The tub is the sealed lower housing and chassis of a 10.9 kg robotic mower. Datum: ground under the axle's middle; x left, y to the tail, z up.

- Two gearmotors, 42 across, 100 long: flange backs at x ±142, axis at y 0, z 122.5; four screws each at ±28.5; 5 N m.
- Cutting motor's cup, 70 across, slides 40 through the floor at (0, 110), on two 8 mm rods at (-47.8, 99.4) and (33.1, 73.9), held from z 130.
- Height cam turns on a pin at (-61, 54), seat at z 132.
- Casters bolt on at (±86, 270), z 110; stems with their magnets rise to z 174.
- Pack 58 x 40 x 70 enters from below at (0, 269).
- Board 204 x 68 at (0, -63).
- Three M12 sockets in front: x -16, 16, 62, z 143.
- Lid joint at z 180, IP66.
- Wheels start at x ±150.
- Bellows close the gap round the cup; their ring takes six screws, 64 from the cup's axis, z 124.
- Rubber plug closes the service port, 20 x 16, in the floor at (-102, -46).
- Hatch 94 x 72 under the pack, seat at z 114; screws at (±39, 241) and (±39, 297).
- Skirt hangs on screws at (±137, 190) and (±137, 250), z 142; bumper and nose band at (±38, -117) and (±90, -117), z 163.5.
- Inside: lift sensors over the stems' magnets, z 181; battery plug on the bay's roof, z 197; the cam's 6 mm detent ball at (-83, 54).
- 300 N push on the nose.
- 150,000 a year; moulds with straight slides only.

One piece has to locate every drive and keep water out, so I mould it in PP-GF30 with 4 mm walls. The sides lean 1.6 degrees for draft.

Pockets rise from the floor over the caster stems, which therefore stay outside the sealed room. The pack has a bay of its own. Round the cutting cup the floor steps up to z 124 and is ribbed. Screws driven from below end in blind bosses, so none opens a leak.

Each gearmotor enters from the side through a ribbed 70 mm block, formed by its own slide. Its 5 N m loads the four screws, 40 mm from the axis, with 5000 / (4 x 40) = 31 N each. A closed trough joins the two blocks under the motors.

The rim carries a flange with a groove 3.2 mm deep for a 4 mm cord, and 22 screw bosses outside it: 14 for the lid, four for the skirt and four for bumper and nose band. Press-fit sockets 10 mm deep hold the guide rods. Slotted ribs on the side walls keep long leads off the moving cup and cam.

CAD program (CadQuery, mm):

```python
"""Tub."""

import math
import cadquery as cq

WHEEL_R = 122.5  # over the lugs; also the height of the axle
DIAL = (-61, 54)
SPINDLE = (0, 110)
CASTER = (86, 270)
CUT_HIGH, CUT_LOW = 60, 20
STROKE = CUT_HIGH - CUT_LOW
WALL = 3.5
DRAFT = 1
FINE_DRAFT = 0.6  # ribs, bosses and bores
ROOT_R = 0.8  # at the root of a rib or boss; between two walls the radius is half the wall
GAP = 0.4  # round the hatch
BIG = (3.9, 3.1, 4.4, 8.4)
SMALL = (2.9, 2.3, 3.3, 6.2)
BAND_SHELF_Z = 160
NOSE_SCREWS = [(38, -117), (90, -117)]
SKIRT = [(150, -4, -1.5, -1.5, 0), (142, -9, -5, -1.8, 0), (115, -5.5, -1, -1.2, 0.35), (88, 0, 5, -0.6, 0.8), (67, 1, 6, 0, 0.8)]  # only the second row's height counts here: the top of the skirt's shelf
SKIRT_SCREWS = [(137, 190), (137, 250)]
TUB_WALL, TUB_HALF, TUB_Y, TUB_R, TUB_LEAN, FLOOR_Z, RIM_Z = 4, 125, (-105, 312), (30, 45), 1.5, 110, 180
FLANGE = 9
FLANGE_DEPTH = 6.2
SEAL_LINE = 3.4
SCREW_LINE = 12
LID_SCREWS_SIDE, LID_SCREWS_END = (-62, 58, 128, 220), (-64, 0, 64)
BULKHEAD_Y = 231
GATE_TAB = (32, 325)
WELL_R, WELL_Y, WELL_Z, CUP_HOLE_R = 112, 36, 124, 38.5
BLOCK_SIZE, BLOCK_X, BLOCK_BOLT = 70, (121, 142), 28.5
HATCH_Y, HATCH_SIZE, HATCH_BOLT, HATCH_SEAT_Z = 269, (94, 72), (39, 28), 114
BAY_SIZE = (61, 43)
BAY_Z = 187
BATTERY_SOCKET_Y = -10
BATTERY_PLUG, BATTERY_PLUG_Z, BATTERY_PLUG_BOLT = (21, 13), (186, 197), 17  # hangs in the bay's roof: the pack plugs itself in as it goes home
PRY_NOTCH = (16, 10, 3)  # behind the hatch
MAIN_BOARD = (0, -63)
MAIN_BOARD_Z = 126
MAIN_BOARD_SCREWS = [(x, y) for x in (-92, 0, 92) for y in (-27, 27)]
SERVICE_PORT, SERVICE_SIZE = (-102, -46), (20, 16)
FEED_X, FEED_Z, FEED_D = {"Camera": -16, "Display": 16, "Charge": 62}, 143, 12  # sealed sockets M12 x 1 (IEC 61076-2-101) in the front wall
FORK_Y, FORK_Z = (150, 56), 160  # slotted ribs that keep the long leads off cam and carrier
FORK_SLOTS = {"battery": (102, 4), "left lift": (110, 2.5), "antenna": (-102, 1.8), "right lift": (-110, 2.5)}  # x, and the lead's diameter
SENSOR_SIZE = (14, 16, 8)
SENSOR_BOLT = 12
GEAR_D = 42
TROUGH_D = GEAR_D + 2.4 + 2 * TUB_WALL  # outside
SLEEVE_Z = (180, 222)
ROD_D, ROD_R, ROD_Z, ROD_ANGLES = 8, 49, (130, 230), (-30, 90)  # angles from the line between cup and cam: the first rod guides, the other only stops the cup turning
CAM_Z = 132
CAM_PIN_R = 9.8
DETENT_R = 22
BALL_D = 6
BOOT_BOLT_R = 64
BOOT_BOLTS = 6
STEM_TOP_Z = 171
MOUNT_BOLT_R = 22.5
X, Y, Z = cq.Vector(1, 0, 0), cq.Vector(0, 1, 0), cq.Vector(0, 0, 1)


def slope(angle):
    return math.tan(math.radians(angle))


def polar(r, angle, centre=(0, 0)):
    return (centre[0] + r * math.cos(math.radians(angle)), centre[1] + r * math.sin(math.radians(angle)))


def pairs(places):
    """Each place on the left, and its twin on the right."""
    return [(side * p[0], *p[1:]) for p in places for side in (1, -1)]


def ring_of(r, count, start=0, centre=(0, 0)):
    return [polar(r, start + 360 * k / count, centre) for k in range(count)]


CAM_WAY = math.degrees(math.atan2(DIAL[1] - SPINDLE[1], DIAL[0] - SPINDLE[0]))
RODS = [polar(ROD_R, CAM_WAY + angle, SPINDLE) for angle in ROD_ANGLES]
BOOT_WAY = CAM_WAY + 180 / BOOT_BOLTS
BOOT_SCREWS = ring_of(BOOT_BOLT_R, BOOT_BOLTS, BOOT_WAY, SPINDLE)
DETENT = polar(DETENT_R, 180, DIAL)
LID_SCREWS = pairs([(TUB_HALF + SCREW_LINE, y) for y in LID_SCREWS_SIDE]) + [(x, y) for x in LID_SCREWS_END for y in (TUB_Y[0] - SCREW_LINE, TUB_Y[1] + SCREW_LINE)]
HATCH_SCREWS = pairs([(HATCH_BOLT[0], HATCH_Y + side * HATCH_BOLT[1]) for side in (1, -1)])
MOUNT_SCREWS = [p for c in pairs([CASTER]) for p in ring_of(MOUNT_BOLT_R, 3, 270, c)]
BOARD_SCREWS = [(MAIN_BOARD[0] + x, MAIN_BOARD[1] + y) for x, y in MAIN_BOARD_SCREWS]
SHELF_Z = SKIRT[1][0]
SENSOR_Z = STEM_TOP_Z + 6 + TUB_WALL
BATTERY_PLUG_Y = HATCH_Y + BATTERY_SOCKET_Y
BATTERY_PLUG_SCREWS = pairs([(BATTERY_PLUG_BOLT, BATTERY_PLUG_Y)])
SENSOR_SCREWS = [(x + side * SENSOR_BOLT, y) for x, y in pairs([CASTER]) for side in (1, -1)]


def solids(shapes):
    """A workplane that holds the solids of several shapes."""
    return cq.Workplane().newObject([solid for shape in shapes for solid in shape.Solids()])


def peg(at, way, d, length, draft=FINE_DRAFT):
    """A drafted round, d across at its start; it narrows along way, or widens if the draft is negative."""
    at = cq.Vector(*at)
    return cq.Solid.makeCone(d / 2, d / 2 - length * slope(draft), length, at, way) if draft else cq.Solid.makeCylinder(d / 2, length, at, way)


def outline(points, radii=0):
    """A closed polygon in the XY plane with rounded corners."""
    radii = radii if isinstance(radii, (list, tuple)) else [radii] * len(points)
    points, corners = [cq.Vector(*p) for p in points], []
    for k, (p, r) in enumerate(zip(points, radii)):
        a, b = (points[k - 1] - p).normalized(), (points[(k + 1) % len(points)] - p).normalized()
        half = a.getAngle(b) / 2
        corners.append((p + a * (r / math.tan(half)), p + (a + b).normalized() * (r / math.sin(half) - r), p + b * (r / math.tan(half))) if r else (p, p, p))
    edges = []
    for k, corner in enumerate(corners):
        edges += [cq.Edge.makeThreePointArc(*corner)] if radii[k] else []
        edges.append(cq.Edge.makeLine(corner[2], corners[(k + 1) % len(corners)][0]))
    return cq.Wire.assembleEdges(edges)


def oblong(size, r, grow=0, centre=(0, 0)):
    w, h = size[0] / 2 + grow, size[1] / 2 + grow
    return outline([(centre[0] + i * w, centre[1] + j * h) for i, j in ((1, -1), (1, 1), (-1, 1), (-1, -1))], max(r + grow, 0.3) if r else 0)


def stack(shape, levels, plane=cq.Plane.XY()):
    """A solid through levels of (height, growth) of the outline shape(growth)."""
    return cq.Solid.makeLoft([shape(grow).moved(cq.Location(cq.Plane(plane.origin + plane.zDir * z, plane.xDir, plane.zDir))) for z, grow in levels], True)


def pad(centre, size, r, z0, z1, grow=0, draft=DRAFT, plane=cq.Plane.XY()):
    """A drafted block with rounded corners, of its size at z0; it narrows toward z1."""
    return stack(lambda g: oblong(size, r, g, centre), [(z0, grow), (z1, grow - abs(z1 - z0) * slope(draft))], plane)


def brick(x, y, z):
    return cq.Solid.makeBox(x[1] - x[0], y[1] - y[0], z[1] - z[0], cq.Vector(x[0], y[0], z[0]))


def rib(a, b, z0, z1, thick):
    """A drafted rib from a to b, of its thickness at z0."""
    run = cq.Vector(*b) - cq.Vector(*a)
    return pad((run.Length / 2, 0), (run.Length, thick), 0, z0, z1, draft=FINE_DRAFT, plane=cq.Plane(origin=(*a, 0), xDir=run, normal=Z))


def is_inside_corner(edge, face, other):
    """Whether two faces meet at an edge in a sharp inside corner."""
    middle = edge.positionAt(0.5)
    across = face.normalAt(middle).cross(edge.tangentAt(0.5))
    bend = across.dot(other.normalAt(middle))
    if abs(bend) <= 0.5:
        return False
    ahead, behind = [face.distance(cq.Vertex.makeVertex(*(middle + across * step).toTuple())) for step in (0.01, -0.01)]
    return (bend > 0) == (ahead < behind)  # the face lies on the nearer side of its edge


def inside_corners(part, edges=None):
    """The edges at which two faces of a part meet in a sharp inside corner: all, or those among the given ones."""
    sides = {edge.hashCode(): (edge, []) for edge in (part.val().Edges() if edges is None else edges)}
    for face in part.val().Faces():
        for edge in face.Edges():
            if edge.hashCode() in sides:
                sides[edge.hashCode()][1].append(face)
    return part.newObject([edge for edge, faces in sides.values() if len(faces) == 2 and is_inside_corner(edge, *faces)])


def roots(part, longer=0):
    """The inside corners that the last feature has left."""
    before = {edge.hashCode() for edge in part.end().val().Edges()}
    return inside_corners(part, [edge for edge in part.val().Edges() if edge.hashCode() not in before and edge.Length() > longer])


def between(axis, low, high):
    """A filter for edges by the place of their middle along x, y or z."""
    return lambda edge: low <= edge.positionAt(0.5).toTuple()["xyz".index(axis)] <= high


def is_level(edge):
    heights = [p.z for p in edge.positions([0, 0.2, 0.4, 0.6, 0.8, 1])]
    return max(heights) - min(heights) < 1e-5


def rounded(solid, r):
    """A solid with the edges of its top rounded."""
    return cq.Workplane(obj=solid).faces(">Z").edges().fillet(r).val()


SIDE = cq.Plane(origin=(0, 0, 0), xDir=(0, 1, 0), normal=(1, 0, 0))  # y along, z up; its heights are x


def tub_plan(grow):
    half, (front, back) = TUB_HALF + grow, TUB_Y
    return outline([(half, front - grow), (half, back + grow), (-half, back + grow), (-half, front - grow)], [TUB_R[k] + grow for k in (0, 1, 1, 0)])


def well_plan(grow):
    r, y = WELL_R + grow, WELL_Y - grow
    x = math.sqrt(r ** 2 - (SPINDLE[1] - y) ** 2)
    left, top, right = cq.Vector(-x, y), cq.Vector(0, SPINDLE[1] + r), cq.Vector(x, y)
    return cq.Wire.assembleEdges([cq.Edge.makeThreePointArc(right, top, left), cq.Edge.makeLine(left, right)])


def tub_body(depth):
    """The tub's hull, depth inside its underside: the motors' trough, the cutting well, and the pockets of casters, hatch and battery."""
    top, lean = RIM_Z + bool(depth), (RIM_Z - FLOOR_Z) * slope(TUB_LEAN)
    hull = stack(tub_plan, [(FLOOR_Z + depth, -4 - depth * 0.4), (FLOOR_Z + 4 + depth * 0.4, -depth), (top, lean - depth)])
    trough = peg((-TUB_HALF, 0, WHEEL_R), X, TROUGH_D - 2 * depth, 2 * TUB_HALF, 0).intersect(pad((0, 0), (2 * BLOCK_X[0] + 1.6 + TUB_WALL - depth, 70), 0, WHEEL_R, 90)).clean()  # its ends run into the motors' blocks
    pockets = [stack(well_plan, [(FLOOR_Z - 1, depth), (WELL_Z - 3 + depth * 0.6, depth - 0.5), (WELL_Z + depth, depth * 0.6 - 3.5)]),
               peg((*DIAL, WELL_Z - 1), Z, 2 * (9.5 + depth), CAM_Z - TUB_WALL - WELL_Z + 1 + depth), peg((*DIAL, WELL_Z), Z, 2 * (CAM_PIN_R - TUB_WALL + depth), 17 + depth),
               pad((0, HATCH_Y), HATCH_SIZE, 9, FLOOR_Z - 1, HATCH_SEAT_Z + depth, grow=GAP + depth), pad((0, HATCH_Y), BAY_SIZE, 6, FLOOR_Z, BAY_Z + depth, grow=depth + 0.5, draft=FINE_DRAFT)]
    pockets += [peg((*c, FLOOR_Z - 1), Z, 2 * (14.6 + depth), STEM_TOP_Z + 6 - FLOOR_Z + depth) for c in pairs([CASTER])]
    return hull.fuse(trough), pockets


def motor_block():
    """The ribbed pad on the left wall that a gearmotor's flange is screwed to; its heights are x."""
    centre, (inner, outer), floor = (0, WHEEL_R), BLOCK_X, TUB_HALF - 1
    block = pad(centre, (BLOCK_SIZE, BLOCK_SIZE), 6.5, inner, outer, plane=SIDE).intersect(pad((0, 0), (500, 100), 0, RIM_Z, 80).moved(cq.Location(cq.Vector(inner + 249.2, 0, 0)))).clean()
    pocket = pad(centre, (BLOCK_SIZE, BLOCK_SIZE), 6.5, outer + 1, floor + 1, grow=-3.2, plane=SIDE).cut(peg((floor, *centre), X, GEAR_D + 9.4, 22))
    bolts = [(i * BLOCK_BOLT, WHEEL_R + j * BLOCK_BOLT) for i in (1, -1) for j in (1, -1)]
    pocket = pocket.cut(*[peg((floor, *p), X, BIG[3] + 0.4, 22) for p in bolts], *[rib((math.copysign(17, y), WHEEL_R + math.copysign(17, z - WHEEL_R)), (math.copysign(34, y), WHEEL_R + math.copysign(34, z - WHEEL_R)), floor, outer + 2, 2.6).moved(cq.Location(SIDE)) for y, z in bolts])
    holes = [peg((outer, *centre), -X, GEAR_D + 0.9, outer - inner + 2), peg((outer, *centre), -X, GEAR_D + 5.6, 1.5, 0), *[peg((outer, *p), -X, BIG[1], 18) for p in bolts]]
    return block.cut(pocket), holes


def saddle(block):
    """Both motors' blocks and the underside of the trough between them, blended into them and into the floor."""
    half, reach, radius, blend = (BLOCK_SIZE - TUB_WALL) / 2, BLOCK_X[0] + 2, TROUGH_D / 2, TUB_WALL / 2
    drop = WHEEL_R - FLOOR_Z + blend
    foot = math.sqrt((radius + blend) ** 2 - drop ** 2)  # where the blend leaves the floor
    touch_y, touch_z = foot * radius / (radius + blend), WHEEL_R - drop * radius / (radius + blend)
    part = (
        cq.Workplane("YZ", origin=(-reach, 0, 0))
        .moveTo(half, FLOOR_Z)
        .lineTo(half, WHEEL_R)
        .lineTo(radius, WHEEL_R)
        .threePointArc((0, WHEEL_R + radius), (-radius, WHEEL_R))
        .lineTo(-half, WHEEL_R)
        .lineTo(-half, FLOOR_Z)
        .lineTo(-foot, FLOOR_Z)
        .tangentArcPoint((-touch_y, touch_z), relative=False)
        .threePointArc((0, WHEEL_R - radius), (touch_y, touch_z))
        .tangentArcPoint((foot, FLOOR_Z), relative=False)
        .close()
        .extrude(2 * reach)
    )
    part = part.union(solids([block, block.mirror("YZ")]))
    return roots(part).filter(between("x", -BLOCK_X[0] - 1, BLOCK_X[0] + 1)).filter(between("z", 0, FLOOR_Z + 1)).fillet(TUB_WALL / 2)


def feed_holes():
    return [peg((x, TUB_Y[0] + TUB_WALL, FEED_Z), -Y, FEED_D + 0.3, 2 * TUB_WALL, -FINE_DRAFT) for x in FEED_X.values()]


def seal_groove():
    return stack(tub_plan, [(RIM_Z - 3.2, SEAL_LINE + 2.4), (RIM_Z + 1, SEAL_LINE + 2.5)]).cut(stack(tub_plan, [(RIM_Z - 4, SEAL_LINE - 2.4), (RIM_Z + 2, SEAL_LINE - 2.5)]))


def make_tub():
    (hull, pockets), (room, covers), (block, block_holes) = tub_body(0), tub_body(TUB_WALL), motor_block()
    floor, ceiling, r = FLOOR_Z + TUB_WALL, WELL_Z + TUB_WALL, TUB_WALL / 2
    well, *cam_seat, hatch_seat, bay, left_tower, right_tower = [cover.intersect(brick((-200, 200), (-200, 400), (FLOOR_Z + 1, 200))).clean() for cover in covers]
    hanging = [(p, RIM_Z - 16) for p in LID_SCREWS] + [(p, SHELF_Z) for p in pairs(SKIRT_SCREWS)] + [(p, BAND_SHELF_Z + WALL) for p in pairs(NOSE_SCREWS)]

    def on_wall(x, y):
        return (min(max(x, -TUB_HALF), TUB_HALF), min(max(y, TUB_Y[0]), TUB_Y[1]))

    def in_block(edge):
        middle = edge.positionAt(0.5)
        return abs(middle.x) > TUB_HALF - 0.5 and max(abs(middle.y), abs(middle.z - WHEEL_R)) < BLOCK_SIZE / 2 - 2

    tub = cq.Workplane(obj=hull.clean())
    tub = tub.union(stack(tub_plan, [(RIM_Z - FLANGE_DEPTH - 0.4, 0), (RIM_Z - FLANGE_DEPTH, FLANGE - 0.1), (RIM_Z, FLANGE)]))
    tub = roots(tub).fillet(r)
    tub = tub.union(saddle(block))
    tub = roots(tub).filter(between("z", floor + 1, RIM_Z)).filter(lambda edge: not in_block(edge)).fillet(r)
    tub = inside_corners(tub).filter(in_block).fillet(ROOT_R)
    tub = tub.cut(solids([room]))
    tub = inside_corners(tub).filter(is_level).filter(between("z", floor - 0.1, floor + r)).filter(lambda edge: abs(edge.positionAt(0.5).y) > GEAR_D).fillet(r)

    # What stands on the floor: well, cam's seat, casters' towers, bulkhead, hatch's seat and battery bay
    tub = tub.union(solids([well, *cam_seat, left_tower, right_tower]))
    tub = roots(tub).filter(between("z", FLOOR_Z, CAM_Z - 1)).fillet(r)  # the cam bears beside its pin's root
    tub = tub.union(solids([rib((-TUB_HALF + 2, BULKHEAD_Y), (TUB_HALF - 2, BULKHEAD_Y), floor - 1, 150, 3), *(rib((x, BULKHEAD_Y), (x, TUB_Y[1] - 2), floor - 1, 146, 3) for x in (-54, 54))]))
    tub = roots(tub, 5).fillet(ROOT_R)
    tub = tub.union(brick((5 - HATCH_SIZE[0] / 2, HATCH_SIZE[0] / 2 - 5), (BULKHEAD_Y, TUB_Y[1] - 2.5), (floor, HATCH_SEAT_Z + TUB_WALL)))  # the seat's middle, blended into the rear wall
    tub = roots(tub).edges("|X").fillet(ROOT_R)
    tub = tub.union(solids([hatch_seat]))
    tub = tub.union(solids([bay]))
    tub = roots(tub).fillet(r)

    # Ribs on floor, walls and well, and the forks for the leads
    slots = [pad((x, SPINDLE[1]), (d, 2 * WELL_R), 0, FORK_Z - d / 2, RIM_Z, draft=-FINE_DRAFT) for x, d in FORK_SLOTS.values()]
    tub = tub.union(solids([rib((x, TUB_Y[0] + 2), (x, -24), floor - 1, floor + 6, 2.4) for x in (-70, -35, 35, 70)]))
    tub = tub.union(solids(
        [rib((side * (TUB_HALF - 1.5), y), (side * (TUB_HALF - 11), y), floor - 0.5, RIM_Z - 8, 2.8) for side in (1, -1) for y in (-62, 178, 215, 245)]
        + [rib((side * (TUB_HALF - 1.5), y), (side * (TUB_HALF - 29), y), floor - 0.5, FORK_Z + 7, 2.8).cut(*slots) for side in (1, -1) for y in FORK_Y]
        + [rib(polar(CUP_HOLE_R + 3, a, SPINDLE), polar(WELL_R - 3, a, SPINDLE), ceiling - 1, ceiling + 12, 2.8) for a in (-25, 0, 55, 90, 112, 155, 180)]))
    tub = roots(tub, 20).fillet(ROOT_R)
    tub = tub.cut(solids(pockets[:4] + [rounded(pocket, r) for pocket in pockets[4:]]))
    tub = roots(tub, WELL_R).filter(between("z", WELL_Z - 4, WELL_Z + 1)).fillet(r)
    tub = tub.cut(solids(block_holes + [hole.mirror("YZ") for hole in block_holes]))

    # Rim: bosses for lid, skirt and nose, each with a gusset to the wall, and the gasket's groove
    tub = tub.union(solids([peg((*p, RIM_Z), -Z, BIG[3] + 0.6, RIM_Z - foot) for p, foot in hanging]))
    tub = tub.union(solids([rib(on_wall(*p), p, RIM_Z, foot + 1, 3.4) for p, foot in hanging]))
    tub = tub.cut(solids([peg((*p, RIM_Z), -Z, BIG[1], 13.8) for p in LID_SCREWS]))
    tub = tub.cut(solids([peg((*p, foot), Z, BIG[1], 14) for p, foot in hanging[len(LID_SCREWS):]] + [peg((*p, RIM_Z), -Z, 4.6, RIM_Z - SHELF_Z - 16) for p in pairs(SKIRT_SCREWS)]))
    tub = tub.union(pad(GATE_TAB, (14, 12), 2, RIM_Z, RIM_Z - TUB_WALL))
    tub = tub.cut(solids([seal_groove()]))

    # Blind bosses for what is screwed on from below
    below = [(p, FLOOR_Z) for p in MOUNT_SCREWS] + [(p, HATCH_SEAT_Z) for p in HATCH_SCREWS] + [(p, WELL_Z) for p in BOOT_SCREWS]
    tub = tub.union(solids([peg((*p, z + 1), Z, BIG[3] + 0.2, 13) for p, z in below]))
    tub = tub.cut(solids([peg((*p, z), Z, BIG[1], 11.5) for p, z in below]))

    # Main board's posts, guide rods' sockets and the detent's pocket
    tub = tub.union(solids([peg((*p, floor - 1), Z, SMALL[3] + 0.6, MAIN_BOARD_Z - floor + 1) for p in BOARD_SCREWS]))
    tub = tub.cut(solids([peg((*p, MAIN_BOARD_Z), -Z, SMALL[1], MAIN_BOARD_Z - floor) for p in BOARD_SCREWS]))
    tub = tub.union(solids([peg((*p, SENSOR_Z - 1), Z, SMALL[3] + 0.2, SENSOR_SIZE[2] + 1) for p in SENSOR_SCREWS]))
    tub = tub.cut(solids([peg((*p, SENSOR_Z + SENSOR_SIZE[2]), -Z, SMALL[1], SENSOR_SIZE[2] + 1) for p in SENSOR_SCREWS]))
    tub = tub.union(solids([peg((*p, ceiling - 1), Z, ROD_D + 6.6, SLEEVE_Z[0] - STROKE - ceiling + 1) for p in RODS]))
    tub = roots(tub).filter(is_level).filter(between("z", ceiling - 0.1, ceiling + 0.1)).fillet(ROOT_R)
    tub = tub.cut(solids([peg((*p, ROD_Z[0]), Z, ROD_D - 0.08, 20, 0) for p in RODS]))
    tub = tub.union(solids([peg((*DETENT, WELL_Z + 1), Z, BALL_D + 6, CAM_Z - WELL_Z - 1.4), peg((*DETENT, WELL_Z + 1), -Z, BALL_D + 6, WELL_Z + 1 - FLOOR_Z + 1.5)]))
    tub = tub.cut(peg((*DETENT, FLOOR_Z + 1), Z, BALL_D + 0.2, 30, -FINE_DRAFT))
    tub = tub.union(solids([peg((*p, BATTERY_PLUG_Z[1]), -Z, SMALL[3], BATTERY_PLUG_Z[1] - BAY_Z - 2, -FINE_DRAFT) for p in BATTERY_PLUG_SCREWS]))
    tub = tub.cut(solids([peg((*p, BATTERY_PLUG_Z[1]), -Z, SMALL[1], 8.2) for p in BATTERY_PLUG_SCREWS]))

    # Openings: the motor's cup, the battery's plug, the three sockets, the service port; and the notch that the hatch is prised out by
    tub = tub.cut(peg((*SPINDLE, WELL_Z), Z, 2 * CUP_HOLE_R, TUB_WALL))
    tub = tub.cut(pad((0, BATTERY_PLUG_Y), BATTERY_PLUG, 2, BAY_Z, BAY_Z + TUB_WALL, grow=1))
    tub = tub.cut(solids(feed_holes()))
    tub = tub.cut(pad(SERVICE_PORT, SERVICE_SIZE, 4, FLOOR_Z, floor))
    tub = tub.cut(pad((0, HATCH_Y + HATCH_SIZE[1] / 2 + 2), PRY_NOTCH[:2], 3, FLOOR_Z - 1, FLOOR_Z + PRY_NOTCH[2]))
    return tub


result = make_tub()
```
